Turning this screw by its knob sets the bend on a ring roller. Datum: the axis of the rocking shaft at its foot; sizes in mm along the screw.

- Foot: a flat seat at 7.5 with an 8 mm hole through it. A 3 mm pin crosses the hole at height 0, 4.5 off its centre, to keep the screw in. The seat is 22 long, between raised ends.
- Nut: Tr12 x 3, 22 long, inside a carrier that reaches 20.5 either side of the nut's centre and has a slot 12.5 wide for the screw. The carrier must be stopped with the nut at 35.5; the nut must be able to rise to 85.5.
- Top: a knob hub, 20 in diameter, with an 8 mm bore 16 deep and an M6 set screw with a 4 mm dog point, 6.5 above its lower face. That face is the upper stop.

The screw is pressed down with up to 1.8 kN and must not turn back by itself. A hand gives about 3.4 N m. Output: 3,000 a year.

The friction under the foot matters as much as the thread. The screw therefore bears on a narrow land, 12 mm in diameter, with a friction radius of 5.1 mm. At friction 0.1, 1.8 kN takes about 2.8 N m, which a hand can give; dry it takes an estimated 4.1, so it must be kept greased. Land and thread together hold the setting at any friction above 0.045.

Above the land a 20 mm collar ends at 15, where it catches the carrier on both sides of its slot. It cannot pass the nut, so the screw enters from below.

It is turned from C45 and blackened. Between 15 and 22 it is 7.85 mm thick, as run-out for the thread; that section carries 37 MPa. The thread runs from 22 to 106, where its shoulder seats the hub. A 14 mm spigot with a 4.3 mm hole takes the dog point. At the foot, a neck 5.5 mm thick and 3.6 mm wide clears the pin.

CAD program (FreeCAD, mm):

```python
"""Lead screw."""

import math

import FreeCAD as App
import Part
from FreeCAD import Vector

CHAMFER = 0.5
ROLL_EDGE = 1
PAD_AT = 7.5
THRUST_D, THRUST_L = 12, 1  # the screw bears on the pad with a narrow land, so that it turns lightly
STOP_D, STOP_TO = 20, 15  # its collar stops the carrier where a 5 mm bar passes straight
SCREW_D, PITCH, PITCH_D, ROOT_D, FLANK = 12, 3, 10.5, 8.5, 15  # Tr12 x 3
SPIGOT_D, THREAD_FROM, THREAD_TO = 8, 22, 106
SPIGOT_PLAY = 0.15
TIP = 5
NECK_D = 5.5
NECK_W = 3.6
SPIGOT_L = 14
DOG_HOLE = 4.3
DOG_AT = 1
SET_AT = 6.5
THREAD_START = THREAD_FROM - 2 * PITCH


def turned(diameter, start, end):
    """A turned length."""
    return Part.makeCylinder(diameter / 2, end - start, Vector(0, 0, start))


def chamfer_ends(shape, size):
    """Both end circles of a turned length."""
    return shape.makeChamfer(size, [e for e in shape.Edges if isinstance(e.Curve, Part.Circle)])


def groove_width(r):
    """Of the trapezoidal thread's groove at radius r."""
    return PITCH / 2 + (2 * r - PITCH_D) * math.tan(math.radians(FLANK))


def thread_groove():
    """One solid, its flanks, root and mouth ruled between helices turn by turn."""
    root, mouth = ROOT_D / 2, SCREW_D / 2 + 0.2
    profile = [(r, side * groove_width(r) / 2) for r, side in ((root, -1), (mouth, -1), (mouth, 1), (root, 1))]
    helices = [Part.makeHelix(PITCH, PITCH, r).Edges[0].translated(Vector(0, 0, z)) for r, z in profile]
    turn = [Part.makeRuledSurface(a, b) for a, b in zip(helices, helices[1:] + helices[:1])]
    end = Part.Face(Part.makePolygon([Vector(r, 0, z) for r, z in profile + profile[:1]]))

    starts = range(THREAD_START, THREAD_TO + PITCH, PITCH)
    faces = [face.translated(Vector(0, 0, z)) for z in starts for face in turn]
    faces += [end.translated(Vector(0, 0, z)) for z in (starts[0], starts[-1] + PITCH)]
    skin = Part.makeCompound(faces)
    skin.sewShape()
    return Part.makeSolid(skin.Shells[0])


thread = chamfer_ends(turned(SCREW_D, THREAD_FROM, THREAD_TO), ROLL_EDGE).cut(thread_groove())

spigot = (
    chamfer_ends(turned(SPIGOT_D - SPIGOT_PLAY, -TIP, THREAD_TO + SPIGOT_L), CHAMFER)
    .fuse(turned(THRUST_D, PAD_AT, STOP_TO))
    .fuse(turned(STOP_D, PAD_AT + THRUST_L, STOP_TO))
    .removeSplitter()
)

neck = turned(SPIGOT_D, -NECK_W / 2, NECK_W / 2).cut(turned(NECK_D, -NECK_W / 2, NECK_W / 2))

dog_hole = Part.makeCylinder(
    DOG_HOLE / 2, SPIGOT_D / 2 - DOG_AT, Vector(DOG_AT, 0, THREAD_TO + SET_AT), Vector(1, 0, 0)
)

result = thread.fuse(spigot).cut(neck).cut(dog_hole)
Part.show(result)
```
